Two of these close round a toy robot's pair of motors; each carries one wheel's gear train. One shape must serve both sides, turned half a turn about the upright axis. Points are (fore-aft, height) from axle and floor, depths from the robot's mid-plane, in mm.

- Motors: cans 20.1 × 15.1 × 25, centred on the mid-plane at (∓8.33, 37.96). The first has its 6.15 nose outward, the second its 10 × 2.3 tail; solder tabs point up.
- Axle: 2 across, at (0, 15).
- Gear pins: 1.5 × 14 at (7.18, 22.70), (2.94, 31.79), (−6.94, 30.05). Gears start at depths 20.5, 18, 15.5; largest tips 15.7, 15.7, 12.7 across.
- Output gear: 16.7 across, its hub ending at depth 19.4.
- Cover: at depth 27.2.
- Chassis: floor at height 4.6; round seats on it, 7.7 across, rise to height 6.6, with screws at (±12), depth 10.9.
- Circuit board: height 56.5, screw at −8.33, depth 11.6.
- Hair must stay out; 400,000 a year.

Shaft spacing decides whether the gears run, so one ABS moulding holds the motor's nose, all three pins and the axle's inner bearing. Its base is a 1.6 mm plate at depth 12.6 to 14.2 mm.

Inward, a sleeve with two pockets takes half of each motor. The near motor's nose sits in a 6.27 mm hole. A slot leaves the far motor's tabs free, and a post reaches across to the other case for the screw that ties them.

Outward, a wall follows the gear train 0.6 to 0.75 mm beyond the tips, to shut hair out. It crosses the far motor's tail, which ends at depth 14.8 mm, while the wall starts at 15.1 mm there; alone, it would let hair pass the 0.3 mm slit between them. So a cap 1 mm thick covers the half of the tail outside the wall. It joins plate and wall and reaches depth 16.1 mm. The pins are pressed into 1.48 mm bores over 1.85 to 2.8 mm; above that the deeper bores are relieved. The axle runs in a 2.15 mm bore, 3 mm long. Two 1.8 mm dowels locate the cover, and two bosses take its screws.

Feet and board post have screw holes across the mould's pull, which two slides form.

The part in build123d (millimetres):

```python
"""Gear case. One of two alike, which close round the motors. The gears lie on its +z side."""

import functools
import math
from build123d import *

THIN_WALL = 1.5
RIB = 1.2
DRAFT = 1
DEEP_DRAFT = 0.6
SCREW_D = 2.3
PILOT_D = 1.88
SCREW_HOLE_D = 2.5
BOSS_D, SLIM_BOSS_D = 4.8, 2 * SCREW_D
LEAD_IN = 0.3
SKIRT_Z = 3
CHASSIS_T = 1.6
CHASSIS_RIM_Z = 6.6
CHASSIS_TOP = SKIRT_Z + CHASSIS_T
WHEEL_D = 30
AXLE_Z = WHEEL_D / 2
AXLE_D = 2
RUNNING_PLAY = 0.15
BEARING_L = 3
PIN_D = 1.5
PIN_FROMS = (13.9, 13.6, 13.2)
MODULE = 0.5
SHIFT = 0.3
CENTRE_PLAY = 0.03
STAGES = [(10, 32), (10, 30), (10, 30), (8, 24)]  # (pinion, wheel), from the axle to the motor
STAGE_ANGLES = [47, 115, 190, 100]  # direction from each shaft to the next
MIDDLE_GEAR_L = 6.2
GEAR_STEP = 2.5
FIRST_GEAR_AT = 15.5
END_PLAY = 0.15
OUTPUT_HUB_D = 4
OUTPUT_L = 7.3
MOTOR_D = 20.1
MOTOR_FLATS = 15.1
MOTOR_L = 25
MOTOR_NOSE, MOTOR_TAIL, NOSE_PLAY, TAIL_RELIEF = (6.15, 1.7), (10, 2.3), 0.12, 0.9
TAIL_CAP_T = 1
MOTOR_TAB_X = 2.2
CASE_IN, CASE_OUT, CASE_TOP = MOTOR_L / 2 + 0.1, 14.2, 27.2
CASE_W, CASE_TONGUE_W, SLEEVE_H, TIP_ROOM = 35, 16.4, 23.2, 0.65
PIN_BOSS_D = 3.4
PIN_SEAT = 2.8
PIN_PRESS = 0.02
COVER_SCREWS = [(-14.9, 24.6), (14.9, 31.4)]
DOWELS = [(10, 10.2), (-11.1, 42.7)]
DOWEL_D = 1.8
DOWEL_BOSS_D = 3.6
TIE = (2.7, 53.3)
FOOT_X, FOOT_Y, FOOT_H = 10.9, 12, 9  # each case has two feet, which are screwed to the chassis from below
MAIN_BOARD_Z, MAIN_POST_X = 56.5, 11.6


def shaft_centres():
    """The axle, the three gear pins and the motor shaft, in a gear case's frame."""
    centres = [(0, AXLE_Z)]
    for (pinion, wheel), angle in zip(STAGES, STAGE_ANGLES):
        span = MODULE * (pinion + wheel) / 2 + CENTRE_PLAY
        x, y = centres[-1]
        centres.append((x + span * math.cos(math.radians(angle)), y + span * math.sin(math.radians(angle))))
    return centres


SHAFTS = shaft_centres()
PINS, (MOTOR_Y, MOTOR_Z) = SHAFTS[1:4], SHAFTS[4]
GEAR_ATS = [FIRST_GEAR_AT + k * GEAR_STEP for k in (2, 1, 0)]
OUTPUT_END = GEAR_ATS[0] + MIDDLE_GEAR_L
UP = (Align.CENTER, Align.CENTER, Align.MIN)
STANDING = (Align.CENTER, Align.MIN)


def slope(length, draft=DRAFT):
    return length * math.tan(math.radians(draft))


def post(diameter, length, draft=DRAFT):
    """A round boss or pin with draft: its tip at the origin, its root toward +z."""
    with BuildPart() as cone:
        Cone(diameter / 2, diameter / 2 + slope(length, draft), length, align=UP)
    return cone.part


@functools.cache
def pilot(depth, diameter=PILOT_D, draft=DEEP_DRAFT):
    """A hole with a lead-in: its mouth at the origin, its floor toward +z."""
    with BuildPart() as hole:
        if draft:
            Cone(diameter / 2, diameter / 2 - slope(depth, draft), depth, align=UP)
        else:
            Cylinder(diameter / 2, depth, align=UP)
        Cone(diameter / 2 + LEAD_IN, diameter / 2 - 0.05, LEAD_IN + 0.05, align=UP)
    return hole.part


def bore(depth, diameter):
    """A parallel hole with a lead-in, for a pin or an axle."""
    return pilot(depth, diameter, 0)


def gear_room(grow, height):
    """The outline that wraps the gear train, grow beyond the teeth."""
    tips = [MODULE * (wheel / 2 + 1 - SHIFT) for _, wheel in STAGES] + [MOTOR_NOSE[0] / 2]
    rounds = [(Vector(*SHAFTS[k]), tips[k] + grow) for k in (0, 1, 2, 4, 3)]
    ways = []
    for (a, ra), (b, rb) in zip(rounds, rounds[1:] + rounds[:1]):
        ways.append((b - a).normalized().rotate(Axis.Z, -math.degrees(math.acos((ra - rb) / (b - a).length))))
    with BuildSketch(Plane.XY.offset(height)) as outline:
        with BuildLine():
            for k, (centre, r) in enumerate(rounds):
                beyond, next_r = rounds[(k + 1) % len(rounds)]
                ThreePointArc(centre + ways[k - 1] * r, centre + (ways[k - 1] + ways[k]).normalized() * r, centre + ways[k] * r)
                Line(centre + ways[k] * r, beyond + ways[k] * next_r)
        make_face()
    return outline.sketch


def foot_pilots():
    with BuildPart() as holes:
        with Locations(*[Location((x, CHASSIS_RIM_Z, FOOT_X), (-90, 0, 0)) for x in (FOOT_Y, -FOOT_Y)]):
            add(pilot(FOOT_H - THIN_WALL))
    return holes.part


sleeve_top = MOTOR_Z + SLEEVE_H / 2
inward = Plane.XY.offset(CASE_IN)
with BuildPart() as case:
    with BuildSketch(inward):
        with Locations((0, CHASSIS_RIM_Z)):
            RectangleRounded(CASE_W, sleeve_top - CHASSIS_RIM_Z, 3, align=STANDING)
        with Locations((0, CHASSIS_TOP)):  # a tongue that lies between the chassis' seats
            RectangleRounded(CASE_TONGUE_W, 6, 0.6, align=STANDING)
        with Locations((-2.5, sleeve_top - 2)):
            RectangleRounded(17, MAIN_BOARD_Z - sleeve_top + 1.7, 1.5, align=STANDING)
    extrude(amount=CASE_OUT - CASE_IN)
    # Sleeve with a pocket for each motor, and a slot for the far motor's tabs
    with BuildSketch(inward):
        with Locations((0, MOTOR_Z)):
            RectangleRounded(CASE_W, SLEEVE_H, 3)
    extrude(amount=-CASE_IN, taper=DEEP_DRAFT)
    for reach in (0, CASE_IN):
        with BuildSketch(inward.offset(-reach)):
            with Locations((-MOTOR_Y, sleeve_top)):
                Rectangle(2 * MOTOR_TAB_X + 3.4 + 2 * slope(reach), 6)
    loft(mode=Mode.SUBTRACT)
    with BuildSketch():
        with Locations((MOTOR_Y, MOTOR_Z), (-MOTOR_Y, MOTOR_Z)):
            RectangleRounded(MOTOR_FLATS + 0.45, MOTOR_D + 0.45, 2)
    extrude(amount=CASE_IN, taper=DEEP_DRAFT, mode=Mode.SUBTRACT)
    # Post that reaches across to the other case, and post for the main board
    with Locations((*TIE, -CASE_IN)):
        add(post(SLIM_BOSS_D, 2 * CASE_IN, DEEP_DRAFT))
        add(pilot(7.5), mode=Mode.SUBTRACT)
    with Locations(Location((*TIE, 8.7 - CASE_IN))):
        add(post(2, 2 * CASE_IN, DEEP_DRAFT), mode=Mode.SUBTRACT)
    with BuildSketch(Plane.XZ.offset(-MAIN_BOARD_Z)):
        with Locations((MOTOR_Y, MAIN_POST_X)):
            Circle(BOSS_D / 2)
            Rectangle(BOSS_D, CASE_OUT - MAIN_POST_X, align=STANDING)
    extrude(amount=MAIN_BOARD_Z - sleeve_top + 0.5)
    with Locations(Location((MOTOR_Y, MAIN_BOARD_Z, MAIN_POST_X), (90, 0, 0))):
        add(pilot(6), mode=Mode.SUBTRACT)
    # Two feet, joined to the plate over their whole height; a rib runs from each to the sleeve
    with BuildPart():
        with BuildSketch(inward):
            with Locations((FOOT_Y, CHASSIS_RIM_Z - 1), (-FOOT_Y, CHASSIS_RIM_Z - 1)):
                Rectangle(BOSS_D, FOOT_H + 1, align=STANDING)
        extrude(amount=FOOT_X - BOSS_D / 2 - CASE_IN, taper=DRAFT)
        split(bisect_by=Plane.XZ.offset(-CHASSIS_RIM_Z), keep=Keep.BOTTOM)
    with BuildSketch(inward):
        with Locations((FOOT_Y, CHASSIS_RIM_Z + FOOT_H - 1), (-FOOT_Y, CHASSIS_RIM_Z + FOOT_H - 1)):
            Rectangle(RIB, sleeve_top - SLEEVE_H - CHASSIS_RIM_Z - FOOT_H + 1.5, align=STANDING)
    extrude(amount=-2.8)
    add(foot_pilots(), mode=Mode.SUBTRACT)
    # Wall round the gears, with the bosses and dowels for the cover
    depth = CASE_TOP - CASE_OUT
    extrude(gear_room(TIP_ROOM + 1.35, CASE_OUT), amount=depth, taper=DEEP_DRAFT)
    with Locations(Location((-MOTOR_Y, MOTOR_Z, CASE_OUT + TAIL_RELIEF + TAIL_CAP_T), (180, 0, 0))):  # a cap that keeps hair from the far motor's tail, outside the wall
        add(post(MOTOR_TAIL[0] + 0.2 + 2 * TAIL_CAP_T, TAIL_RELIEF + TAIL_CAP_T))
    with Locations(*[Location((x, y, CASE_TOP), (180, 0, 0)) for x, y in COVER_SCREWS]):
        add(post(BOSS_D, depth, DEEP_DRAFT))
        add(pilot(depth - 1), mode=Mode.SUBTRACT)
    with Locations(*[Location((x, y, CASE_TOP), (180, 0, 0)) for x, y in DOWELS]):
        add(post(DOWEL_BOSS_D, depth, DEEP_DRAFT))
    with Locations(*[(x, y, CASE_TOP) for x, y in DOWELS]):
        Cylinder(DOWEL_D / 2, THIN_WALL - 0.1, align=UP)
    extrude(gear_room(TIP_ROOM + 0.1, CASE_TOP), amount=-depth, taper=DEEP_DRAFT, mode=Mode.SUBTRACT)
    # Seats for the gear pins, and the axle's inner bearing
    for (x, y), gear_at, pin_from in zip(PINS, GEAR_ATS, PIN_FROMS):
        with Locations(Location((x, y, gear_at - END_PLAY), (180, 0, 0))):
            add(post(PIN_BOSS_D, gear_at - END_PLAY - CASE_OUT))
            seat = gear_at - END_PLAY - pin_from
            add(bore(seat, PIN_D - PIN_PRESS), mode=Mode.SUBTRACT)
            if seat > PIN_SEAT:
                add(pilot(seat - PIN_SEAT, PIN_D + 0.2), mode=Mode.SUBTRACT)
    bearing_top = OUTPUT_END - OUTPUT_L - END_PLAY
    with Locations(Location((*SHAFTS[0], bearing_top), (180, 0, 0))):
        add(post(OUTPUT_HUB_D + 0.6, bearing_top - CASE_OUT))
        add(bore(bearing_top - CASE_IN, AXLE_D + RUNNING_PLAY), mode=Mode.SUBTRACT)
        add(pilot(bearing_top - CASE_IN - BEARING_L, AXLE_D + 2 * RUNNING_PLAY), mode=Mode.SUBTRACT)
    # Holes for the near motor's nose, the far motor's tail and the other case's screw
    with BuildSketch(inward):
        for place, d in (((-MOTOR_Y, MOTOR_Z), MOTOR_TAIL[0] + 0.2), ((-TIE[0], TIE[1]), SCREW_HOLE_D)):
            with Locations(place):
                Circle(d / 2)
    extrude(amount=CASE_OUT - CASE_IN, mode=Mode.SUBTRACT)
    with Locations((MOTOR_Y, MOTOR_Z, CASE_IN)):
        add(bore(CASE_OUT - CASE_IN, MOTOR_NOSE[0] + NOSE_PLAY), mode=Mode.SUBTRACT)
    with Locations((-MOTOR_Y, MOTOR_Z, CASE_OUT)):
        Cylinder(MOTOR_TAIL[0] / 2 + 0.1, TAIL_RELIEF, align=UP, mode=Mode.SUBTRACT)

result = case.part
```
